A small switch housing sits in the palm of a glove and is worked by the closing fist. You have its upper half. Datum: the top of the base plate, x along the housing.

The base is ABS, with a locating step 1 mm high round a 42 x 26 mm outline with round ends; your part is to be joined to it for good. A board 1 mm thick lies on the base. At x -7 a silicone key stands on it: 14 mm across, 8 high, with a 19 mm flange 1 mm thick that must be held down. At the +x end a 2.6 mm lead leaves over the step and must not pull out. Fingertips must reach the key, but the glove laid palm down must not switch. Keep it under 12 mm high. We build 20,000 a year.

The base is ABS, so an ABS moulding can be welded to it ultrasonically, and no screws take up room in the palm. A ridge 0.4 mm high along the middle of the rim melts to make the joint.

The shell has 1.8 mm walls and a roof 6.2 mm up, with its edge rounded to 2 mm for the palm. Round the key a guard rises to 9.4 mm. The key's top is at 9.0, so a table top rests on the guard, while a fingertip presses in through the opening of about 14.6 mm.

Under the roof a collar reaches down to 1.75 mm. The flange's top would lie at 2.0, so it is squeezed by 0.25 mm and the key stays put. At the end a notch for the 2.6 mm lead has its top 2.2 mm above the step. That alone doesn't hold the lead: the step stands outside the shell's wall, and under the notch itself there are 3.2 mm down to the base, 0.6 mm more than the lead needs. Only the edges of step and notch pinch it, by 0.4 mm, and a tug could still reach the solder joints. So the lead's designer is asked for a stop: a metal sleeve 5 mm long, crimped tight on the jacket just inside the wall, at least 3.6 mm wide and at most 3.2 mm high. It can't pass the notch, which is 2.8 mm at its widest, and it fits the 3.4 mm between board and roof. The cores behind it are left slack, so that the wall takes a tug and the solder joints don't.

CAD program (FreeCAD, mm):

```python
"""Pod cover. z = 0 is the underside of the base plate, 1.8 below the datum on its top."""

import math

import FreeCAD as App
import Part
from FreeCAD import Vector

RIDGE_H, RIDGE_FOOT, RIDGE_TIP = 0.4, 0.7, 0.1  # energy director of 74 degrees, drawn as moulded: the weld melts it into the other half
POD_L = 42
POD_W = 26
POD_H = 8
POD_WALL = 1.8
POD_KEY_X = -7
POD_BOARD = 1
KEY_D = 14
KEY_H = 8
GUARD_H = POD_WALL + POD_BOARD + KEY_H + 0.4  # a rim round the key: a fingertip reaches it, a table top doesn't
LEAD_D, LEAD_NIP = 2.6, 0.4  # the notch's top lies that much lower than the top of a lead on the base's step


def weld_ridge(outline, middle, z, side):
    """The energy director round a rim, that far inside its outline."""
    outer, inner = [
        Part.makeLoft([outline(middle + flank * RIDGE_FOOT / 2, z), outline(middle + flank * RIDGE_TIP / 2, z + side * RIDGE_H)], True, True)
        for flank in (-1, 1)
    ]
    return outer.cut(inner)


def pod_outline(inset, z):
    x, r = (POD_L - POD_W) / 2, POD_W / 2 - inset
    return Part.Wire([
        Part.LineSegment(Vector(-x, -r, z), Vector(x, -r, z)).toShape(),
        Part.Arc(Vector(x, -r, z), Vector(x + r, 0, z), Vector(x, r, z)).toShape(),
        Part.LineSegment(Vector(x, r, z), Vector(-x, r, z)).toShape(),
        Part.Arc(Vector(-x, r, z), Vector(-x - r, 0, z), Vector(-x, -r, z)).toShape(),
    ])


def pod_block(inset, z, height, taper):
    top_inset = inset + height * math.tan(math.radians(taper))
    return Part.makeLoft([pod_outline(inset, z), pod_outline(top_inset, z + height)], True, True)


LEAD_Z = POD_WALL + 1 + LEAD_D / 2 - LEAD_NIP


def lead_notch():
    x, r = POD_L / 2 - 3, LEAD_D / 2
    right, left = Vector(x, r, LEAD_Z), Vector(x, -r, LEAD_Z)
    sides = Part.makePolygon([left, Vector(x, -r - 0.1, POD_WALL - RIDGE_H), Vector(x, r + 0.1, POD_WALL - RIDGE_H), right])
    arc = Part.Arc(right, Vector(x, 0, LEAD_Z + r), left).toShape()
    return Part.Face(Part.Wire(sides.Edges + [arc]))


roof, key_top = POD_H - POD_WALL, POD_WALL + POD_BOARD + 0.75

cover = pod_block(0, POD_WALL, POD_H - POD_WALL, 2)
cover = cover.makeFillet(2, [e for e in cover.Edges if e.CenterOfMass.z > POD_H - 0.01])
cover = cover.cut(pod_block(POD_WALL, POD_WALL, roof - POD_WALL, 2))

# guard
guard = Part.makeCone(KEY_D / 2 + 2.2, KEY_D / 2 + 1.6, GUARD_H - POD_H, Vector(POD_KEY_X, 0, POD_H))
# collar that presses the key's flange on the board
collar = Part.makeCone(KEY_D / 2 + 1.6, KEY_D / 2 + 1.7, roof - key_top, Vector(POD_KEY_X, 0, key_top))
bore = Part.makeCone(KEY_D / 2 + 0.4, KEY_D / 2 + 0.3, GUARD_H - key_top, Vector(POD_KEY_X, 0, key_top))
cover = cover.fuse(guard).fuse(collar).removeSplitter().cut(bore).removeSplitter()

rim = [e for e in cover.Edges if e.CenterOfMass.z > GUARD_H - 0.01 and e.Length > 2 * math.pi * (KEY_D / 2 + 1)]
cover = cover.makeFillet(0.8, rim)

cover = cover.fuse(weld_ridge(pod_outline, POD_WALL / 2, POD_WALL, -1)).removeSplitter()
cover = cover.cut(lead_notch().extrude(Vector(4, 0, 0)))  # too narrow for the sleeve crimped on the lead inside the wall

result = cover.removeSplitter()
Part.show(result)
```
